One part per pole must warm the breaker's overload bimetal and also act as the single turn of its short-circuit magnet. It should give about 2.9 W at 40 A and survive a fault estimated at 1,000,000 A²s.

In mm, x runs from the middle of the magnet's web toward the line end, z from the top of the magnet's foot.

- Bimetal, 11 wide: face at x −4, from z −1.5 upward. Join it only below z 5.5; above that it bends away.
- Magnet: web 2.5 thick, up to z 23.5; legs 15 apart on the bimetal's side. The current must pass up one side of the web and down the other.
- M3 screw from behind, through the magnet's foot: x 9.5.
- Copper braid, 10 mm²: lands at x 7.2, 3 off centre.

In the middle pole a latch lies at z 27.7, beyond x 2.2. The crossbar's room begins at x 15. We need 300,000 a year.

The current path is short, so the metal itself must supply the resistance. Stainless steel 304 has about 40 times the resistivity of copper. I estimate 1.8 mΩ, still to be measured: 40² × 0.0018 = 2.9 W. It is also practically non-magnetic, so it takes hardly any flux from the magnet.

A strip of 11 × 2 mm is stamped and bent in a progressive die. In a fault of 1,000,000 A²s, each millimetre of length receives about 33 J and takes up 0.087 J per K, so it warms by roughly 375 K.

The strip folds over the web with an inside radius of 2 mm. That leaves 0.75 mm between each leg and the web, and makes the one turn. The first leg lies along the bimetal for 23.5 mm but is welded only at the foot, so the bimetal stays free.

The second leg turns out into a foot on the magnet. Its tapped M3 hole takes the screw, and the braid is welded beside it.

The model, in build123d:

```python
"""Heater. Carries the pole's current up the bimetal's face, through the magnet and over its core, down to a foot that is screwed to the base.

The axes point as in the brief, but the origin differs: the brief's x 0 is x 39.5 here, and its z 0 is z 12.5.
"""

from build123d import *

WIDTH = 104.9
FLOOR = 10
BIMETAL_X = 34.3
BIMETAL_T = 1.2
BIMETAL_W = 11
HEATER_X, HEATER_T, HEATER_R, HEATER_TOP = BIMETAL_X + BIMETAL_T, 2, 2, 36
CORE_T = 2.5
CORE_FOOT = 12.5
CORE_SCREW = 8.25
CORE_X = HEATER_X + HEATER_T + HEATER_R + CORE_T / 2


def outline(corners):
    """A face from (x, y) or (x, y, radius) corners."""
    anticlockwise = sum(a[0] * b[1] - a[1] * b[0] for a, b in zip(corners, corners[1:] + corners[:1])) > 0
    with BuildSketch() as face:
        Polygon(*[c[:2] for c in (corners if anticlockwise else corners[::-1])], align=None)
        for x, y, radius in [c for c in corners if len(c) == 3]:
            fillet(face.vertices().sort_by_distance((x, y, 0))[0], radius)
    return face.face()


def across(corners, width, y=0, mode=Mode.ADD):
    """Extrudes a side view (x, z) to a width centred on y."""
    return extrude(Plane.XZ.offset(-y - width / 2) * outline(corners), width, mode=mode)


def rod(point, d, length, y=0, mode=Mode.ADD):
    """A cylinder along y through (x, z)."""
    with Locations((Vector(point).X, y, Vector(point).Y)):
        return Cylinder(d / 2, length, rotation=(90, 0, 0), mode=mode)


def cross_hole(point, d):
    rod(point, d, WIDTH, mode=Mode.SUBTRACT)


t, r, foot = HEATER_T, HEATER_R, FLOOR + CORE_T
centre = Vector(HEATER_X + t + r, HEATER_TOP)
down, end = centre.X + r, CORE_X + CORE_FOOT
with BuildPart() as heater:
    rod(centre, 2 * (r + t), BIMETAL_W)
    cross_hole(centre, 2 * r)
    split(bisect_by=Plane.XY.offset(HEATER_TOP))
    across([(HEATER_X, foot), (HEATER_X + t, foot), (HEATER_X + t, HEATER_TOP), (HEATER_X, HEATER_TOP)], BIMETAL_W)
    across([(down, HEATER_TOP), (down, foot, r + t), (end, foot), (end, foot + t), (down + t, foot + t, r), (down + t, HEATER_TOP)], BIMETAL_W)
    with Locations((CORE_X + CORE_SCREW, 0, foot)):  # M3
        Hole(1.5)

result = heater.part
```
